The part closes the gear case of a robot's right wheel arm and carries the outer ends of its shafts. Origin: wheel axle at the case floor; x toward the arm's pivot at x 60; w outward; mm.
- Case rim at w 6.6, a taut outline round circles of radius 21.5 at (0, 0), 14.5 at (60, 0) and 15.3 at (12, −14.8). Bosses for 2.2 mm screws at (−7, −17.5), (−8, 17), (34, 14.3), (51.5, −14.8).
- Gear pins on y 0: 3 mm at x 20, 2 mm at x 36 and 48, ending at w 13.4, 13.2 and 10.7. Gears end at w 12.1, 12.1 and 8.1.
- The arm pivots at x 60 in a 7.2 mm half bore, open toward the ground, in a chassis wall from w 11.6 to 13.8. One end of its 30° swing is where the cover's side, near (2, 21), lands on a chassis post at w 10.4 to 12.4.
- A 5.6 mm lever shaft leaves at (12, −14.8). Its 8 mm crank, at w 8.2 to 12.5, swings from −30° to −110° and must be stopped at both ends, against up to 0.75 N m.
- A spring's eye on a peg at (68.6, 23.5) ends at w 6.6 and must stay on.
- The lever's hub turns beyond w 14.8.
- The motor's pinion at x 60 ends at w 4.2 and must stay on its shaft. The crank's return spring hooks onto a peg at (40.5, −16.5), which ends at w 12.5; that eye must stay on too.

Pins, pivot and stops all load this cover, so it is moulded in glass-filled nylon, with 1.8 mm sides and a 2 mm roof. The main roof ends at w 14.6, just inside the lever. Past x 44.5 it steps down to w 11, which makes room for the chassis wall and for a hollow 7 mm trunnion that runs in its bore.

Bosses inside the roof grip the pins and end 0.15 mm from the gears, so each boss also keeps its gear in place. Two blocks round the lever shaft stop the crank at either end of its swing. The crank's side meets a block about 6.5 mm out along the crank, so the stop takes 750/6.5 = 115 N on about 12 mm², or 10 MPa. The block stands 4 mm off the roof and bends: with the push at its free edge, 115 × 4 = 460 N mm on a root 3 mm wide and about 3.5 mm thick, or 6.1 mm³, makes 75 MPa. Moist glass-filled nylon breaks at about 100 MPa, so the stop holds, with a third to spare.

A 2 mm ear reaches over the spring's peg and traps the eye. The four screw columns are open to the side, and each leaves 2 mm under its screw head. The mould parts on the rim.

The model, in CadQuery:

```python
"""Right gear cover."""

import math
import cadquery as cq

THIN = 1.8
DRAFT = 0.6
PIN_TIGHT = 0.02
SMALL_CLEAR = 2.4
EAR_T = 2  # of every ear or floor under a screw head
ARM = 60
CASE_T = 2
CASE_SPLIT = 6.6
CASE_TOP = 14.6
CASE_STEP = (44.5, 11)
LEVER_AT = (12, 14.8)
LEVER_RANGE = 80
CASE_CIRCLES = [((0, 0), 21.5), ((ARM, 0), 14.5), (LEVER_AT, 15.3)]
CASE_SCREWS = [(-7, 17.5), (-8, -17), (34, -14.3), (51.5, 14.8)]
FINE = 0.5
COARSE = 0.8
PINION = 12
FAST_TEETH = 36
THIRD_TEETH = 28
OUTPUT_TEETH = 38
FACE = 3.6
LAYERS = (0.5, 4.5, 8.5)
SHORT_PIN, MIDDLE_PIN, THICK_PIN = (2, -1.3, 10.7), (2, -0.8, 13.2), (3, -4.6, 13.4)  # diameter, from, to
GEAR_3 = COARSE * (PINION + OUTPUT_TEETH) / 2
GEAR_2 = GEAR_3 + COARSE * (PINION + THIRD_TEETH) / 2
FAST_STAGE = FINE * (PINION + FAST_TEETH) / 2
GEAR_1 = GEAR_2 + FAST_STAGE
TRUNNION_D = 7
HORN = 25
HORN_ANGLE = -70
HORN_R = 3.2
CRANK = 8
CRANK_ANGLE = 30
CRANK_R = 2
CRANK_STOP = (5.4, 8.4, 46)


def polar(r, angle, about=(0, 0)):
    return about[0] + r * math.cos(math.radians(angle)), about[1] + r * math.sin(math.radians(angle))


HORN_AT = polar(HORN, HORN_ANGLE, (ARM, 0))


def level(z):
    return cq.Workplane("XY", origin=(0, 0, z))


def rod(d, at, z0, z1, draft=0):
    """A round boss or hole from z0 to z1; it narrows by the draft."""
    return level(z0).moveTo(*at).circle(d / 2).extrude(z1 - z0, taper=draft)


def slot(a, b, width, z0, z1, draft=DRAFT):
    angle = math.degrees(math.atan2(b[1] - a[1], b[0] - a[0]))
    return (
        level(z0)
        .moveTo((a[0] + b[0]) / 2, (a[1] + b[1]) / 2)
        .slot2D(math.dist(a, b) + width, width, angle)
        .extrude(z1 - z0, taper=draft)
    )


def block(x0, x1, y0, y1, z0, z1, draft=DRAFT):
    return level(z0).moveTo((x0 + x1) / 2, (y0 + y1) / 2).rect(x1 - x0, y1 - y0).extrude(z1 - z0, taper=draft)


def wrap(circles, z0, z1, inset=0, draft=DRAFT):
    """The taut outline round circles that are listed anticlockwise, from z0 to z1."""
    pairs = list(zip(circles, [*circles[1:], circles[0]]))
    normals = [
        math.degrees(math.atan2(b[1] - a[1], b[0] - a[0]) - math.acos((r - s) / math.dist(a, b)))
        for (a, r), (b, s) in pairs
    ]
    first, radius = circles[0]
    path = level(z0).moveTo(*polar(radius - inset, normals[-1], first))
    for k, ((a, r), (b, s)) in enumerate(pairs):
        start, end = normals[k - 1], normals[k]
        middle = start + (end - start) % 360 / 2
        path = path.threePointArc(polar(r - inset, middle, a), polar(r - inset, end, a))
        path = path.lineTo(*polar(s - inset, end, b))
    return path.close().extrude(z1 - z0, taper=draft)


def bore(x, d, z0, z1):
    """A hole with a lead-in at z0."""
    return (
        cq.Workplane("XZ", origin=(x, 0, 0))
        .polyline([(0, z0), (d / 2 + 0.3, z0), (d / 2, z0 + 0.3), (d / 2, z1), (0, z1)])
        .close()
        .revolve(360, (0, 0), (0, 1))
    )


def crank_stops(z0, z1):
    r0, r1, span = CRANK_STOP
    folded, out = CRANK_ANGLE, CRANK_ANGLE + LEVER_RANGE
    ring = rod(2 * r1, LEVER_AT, z0, z1, DRAFT).cut(rod(2 * r0, LEVER_AT, z0, z1, -DRAFT))
    for a in (folded, out):
        ring = ring.cut(slot(LEVER_AT, polar(CRANK, a, LEVER_AT), 2 * CRANK_R, z0, z1, -DRAFT))
    stops = []
    for a0, a1 in ((folded - span, folded), (out, out + span)):
        wedge = (
            level(z0)
            .polyline([LEVER_AT, polar(20, a0, LEVER_AT), polar(20, a1, LEVER_AT)])
            .close()
            .extrude(z1 - z0, taper=DRAFT)
        )
        stops.append(ring.intersect(wedge))
    return stops


def make_left_gear_cover():
    step, low = CASE_STEP
    pivot, ceiling = (ARM, 0), CASE_TOP - CASE_T
    cover = wrap(CASE_CIRCLES, CASE_SPLIT, CASE_TOP).faces(">Z").edges().fillet(2.4)
    cover = cover.cut(block(step, 90, -30, 40, CASE_TOP + 0.1, low, 3))
    cover = cover.cut(wrap(CASE_CIRCLES, CASE_SPLIT, low - CASE_T, THIN))
    cover = cover.cut(
        wrap(CASE_CIRCLES, CASE_SPLIT, ceiling, THIN + 0.1).intersect(
            block(-30, step - THIN, -30, 40, CASE_SPLIT, ceiling)
        )
    )

    # screw columns, open to the side round each head
    inside = wrap(CASE_CIRCLES, CASE_SPLIT, CASE_TOP, 0.9, 0)
    for at in CASE_SCREWS:
        top = ceiling + 0.5 if at[0] < step else low - 1
        cover = cover.union(rod(7.6, at, CASE_SPLIT, top, -DRAFT).intersect(inside))
    for at, a in zip(CASE_SCREWS, (112, 245, 277, 75)):
        cover = cover.cut(slot(at, polar(6, a, at), 4.8, CASE_TOP + 0.1, CASE_SPLIT + EAR_T, 1))
    cover = cover.cut(
        level(CASE_SPLIT).pushPoints(CASE_SCREWS).circle(SMALL_CLEAR / 2).extrude(CASE_TOP - CASE_SPLIT)
    )

    # ear over the horn, trunnion, thrust bosses, the crank's stops and the pinion's keeper
    ear = slot(polar(14.6, HORN_ANGLE, pivot), HORN_AT, 3.4, CASE_SPLIT, CASE_SPLIT + EAR_T)
    cover = cover.union(ear.union(rod(2 * HORN_R, HORN_AT, CASE_SPLIT, CASE_SPLIT + EAR_T, DRAFT)))
    cover = cover.union(rod(TRUNNION_D, pivot, low, low + 5, DRAFT))
    cover = cover.cut(rod(3.4, pivot, low + 5, low, DRAFT))
    cover = cover.union(rod(4.6, (GEAR_1, 0), LAYERS[1] + FACE + 0.15, low - CASE_T))
    cover = cover.union(rod(4.6, (GEAR_1, 0), low, low + 0.8))
    cover = cover.union(rod(5.2, (GEAR_2, 0), LAYERS[2] + FACE + 0.15, ceiling))
    cover = cover.union(rod(7.4, (GEAR_3, 0), LAYERS[2] + FACE + 0.15, ceiling))
    for stop in crank_stops(ceiling, LAYERS[2] + 0.1):
        cover = cover.union(stop)
    cover = cover.union(rod(3.4, pivot, low - CASE_T, LAYERS[1] + 0.1, DRAFT))
    for u, layer, (d, _, end) in ((GEAR_1, 1, SHORT_PIN), (GEAR_2, 2, MIDDLE_PIN), (GEAR_3, 2, THICK_PIN)):
        cover = cover.cut(bore(u, d - PIN_TIGHT, LAYERS[layer] + FACE + 0.15, end + 0.1))
    return cover.cut(rod(5.7, LEVER_AT, LAYERS[1], CASE_TOP))


left = make_left_gear_cover()

result = left.mirror("XZ")
```
